Two battery packs lie side by side in an open well in a drone's tank. Something must keep them off the hard, wet floor at each end of the well.
- Well floor: 159 × 190 mm, rounded up into the walls with a 6 mm radius.
- Packs: each 74 wide, 180 long and 1.93 kg, edges rounded to 5 mm, centred in the well.
- Two drain slots open through the floor, between 33 and 55 mm from the well's middle, toward one end; their edges are rounded to 5 mm. Water must reach them freely from the whole floor between the packs' ends.
- The packs may rise by 5 mm at most before they crowd the lid.
- Load: the packs' weight at 2 g, with constant vibration.
- A foam surround for the packs' ends will be glued on top.
- Rain and rinsing water get in. 600 a year, both ends alike.

Vibration and water call for closed-cell foam, and a flat shape with rounded corners comes straight off a rule die.

The pad is 155 × 34 × 2 mm. Its width leaves 2 mm to the well's walls at each side, and it stops 2 mm short of the end wall. There the soft foam bends up a little with the rounded floor.

The drains fix how far it may reach inward. It begins 59 mm from the well's middle, about where the slots' rounded edges end, and the floor between the two pads stays open for water. The same pad turned round fits the other end.

Each pack's flat underside then rests on 26 mm of foam at either end. At 2 g the pair weighs 76 N on about 6,700 mm², or 11 kPa, a light pressure for foam. A thickness of 2 mm lifts the packs clear of a wet floor and uses less than half of the height allowed.

CAD program (CadQuery, mm):

```python
"""Battery pad."""

import cadquery as cq

WELL_L = 190
WELL_W = 159
PAD_T = 2
PAD_L = 34

result = (
    cq.Workplane("XY")
    .center(0, WELL_L / 2 - 2 - PAD_L / 2)
    .rect(WELL_W - 4, PAD_L)
    .extrude(PAD_T)
    .edges("|Z")
    .fillet(5)
)
```
